A frameless motor drives each wheel of an indoor vehicle, and this part holds its stator and front bearing in line with the gearbox. Taking the face against the wheel's carrier as zero, the carrier has a 56 mm bore in front and four M5 screws on 80 x 70 mm that reach 11 mm in; the bearing, 24 mm outside, lies from 2 mm in front to 4 mm behind, pushed forward with 30 N; the stator, 85 mm outside, lies from 11 to 24 mm, with windings of 80.6 mm diameter reaching 5.5 mm beyond each end; and at 36 mm an end shield with an 85 mm spigot, 2 mm long, closes the back, held by four M5 bolts on a 76 mm square that reach 11 mm in. Shelf and floor leave 51 mm around the axis, peak torque is 2.8 N m, the winding's heat must get out, and we build 400 a year.

Everything round in this motor has to share one axis, and the stator's heat needs a short way out. A block of 6061-T6 does both. It is milled and anodised, 94 mm square and 36 mm long, so it keeps 4 mm clear of the room's limit.

The stator is bonded in an 85.05 mm bore against a shoulder at 11 mm. Ahead of that the bore narrows to 82.6 mm, which leaves 1 mm round the windings. The same 85.05 mm bore takes the end shield's spigot.

A 5 mm spigot centres the housing in the carrier, and the bearing seat reaches into it, which saves length. The 3 mm left in front, with a 20 mm hole for the shaft, is the shoulder that the bearing is pushed against.

The square's corners have room for the screws. Threads 13 mm deep enter from both ends, and their drilled holes stop 5 mm short of each other's depth.

CAD program (OpenSCAD, mm):

```openscad
// Motor housing. The stator is bonded against a shoulder; the spigot centres it in the carrier. Its corners take the carrier's screws in front and the tie bolts behind

$fn = 192;
eps = 0.01;

THREAD = 5;
PITCH = 0.8;
LEAD_IN = 0.5;  // chamfer on bores and spigots
SLIP = 0.02;
CARRIER_BORE = 56;
MOTOR_W = 94;
MOTOR_CORNER = 6;
TIE_BOLTS = 76;
HOUSING_L = 36;
HOUSING_WALL = 4;
HOUSING_SPIGOT = 5;
HOUSING_THREAD = 13;
WINDING_ROOM = 82.6;
FRONT_HOLE = 20;
MOTOR_BOLTS = [80, 70];
STATOR_D = 85;
STATOR_Z = 11;
STATOR_SEAT = STATOR_D + 0.05;  // bonded
FRONT_BEARING = [12, 15.8, 24, 6];
SIDES = [-1, 1];

module grid_of(dx, dy) {
    for (sx = SIDES, sy = SIDES)
        translate([sx * dx / 2, sy * dy / 2, 0])
            children();
}

// A blind thread under z = 0, drilled three pitches deeper.
module tapped(d, depth) {
    drilled = depth + 3 * PITCH;
    translate([0, 0, -depth])
        cylinder(d = d, h = depth + eps);
    translate([0, 0, -drilled])
        cylinder(d = core_drill(d), h = drilled + eps);
}

function core_drill(d) = round((d - PITCH + 0.01) * 10) / 10;

// A bore under z = 0 with its lead-in.
module seat_bore(d, depth) {
    rotate_extrude()
        polygon([
            [0, -depth],
            [d / 2, -depth],
            [d / 2, -LEAD_IN],
            [d / 2 + LEAD_IN, 0],
            [d / 2 + LEAD_IN, eps],
            [0, eps]
        ]);
}

module motor_outline() {
    hull() {
        square([MOTOR_W, MOTOR_W - 2 * MOTOR_CORNER], center = true);
        square([MOTOR_W - 2 * MOTOR_CORNER, MOTOR_W], center = true);
    }
}

module spigot() {
    r = (CARRIER_BORE - SLIP) / 2;
    rotate_extrude()
        polygon([
            [0, -HOUSING_SPIGOT],
            [r - LEAD_IN, -HOUSING_SPIGOT],
            [r, -HOUSING_SPIGOT + LEAD_IN],
            [r, eps],
            [0, eps]
        ]);
}

module housing() {
    difference() {
        union() {
            linear_extrude(HOUSING_L)
                motor_outline();
            spigot();
        }

        translate([0, 0, HOUSING_L])
            seat_bore(STATOR_SEAT, HOUSING_L - STATOR_Z);
        translate([0, 0, HOUSING_WALL])
            cylinder(d = WINDING_ROOM, h = HOUSING_L - HOUSING_WALL + eps);
        translate([0, 0, -HOUSING_SPIGOT - eps])
            cylinder(d = FRONT_HOLE, h = HOUSING_SPIGOT + HOUSING_L + 2 * eps);

        translate([0, 0, HOUSING_L])
            grid_of(TIE_BOLTS, TIE_BOLTS)
                tapped(THREAD, HOUSING_THREAD);
        rotate([180, 0, 0])
            grid_of(MOTOR_BOLTS[0], MOTOR_BOLTS[1])
                tapped(THREAD, HOUSING_THREAD);

        // H7: only the inner ring is pressed, and the 30 N push from behind holds the outer one on this shoulder
        translate([0, 0, HOUSING_WALL])
            seat_bore(FRONT_BEARING[2], FRONT_BEARING[3]);
    }
}

housing();
```
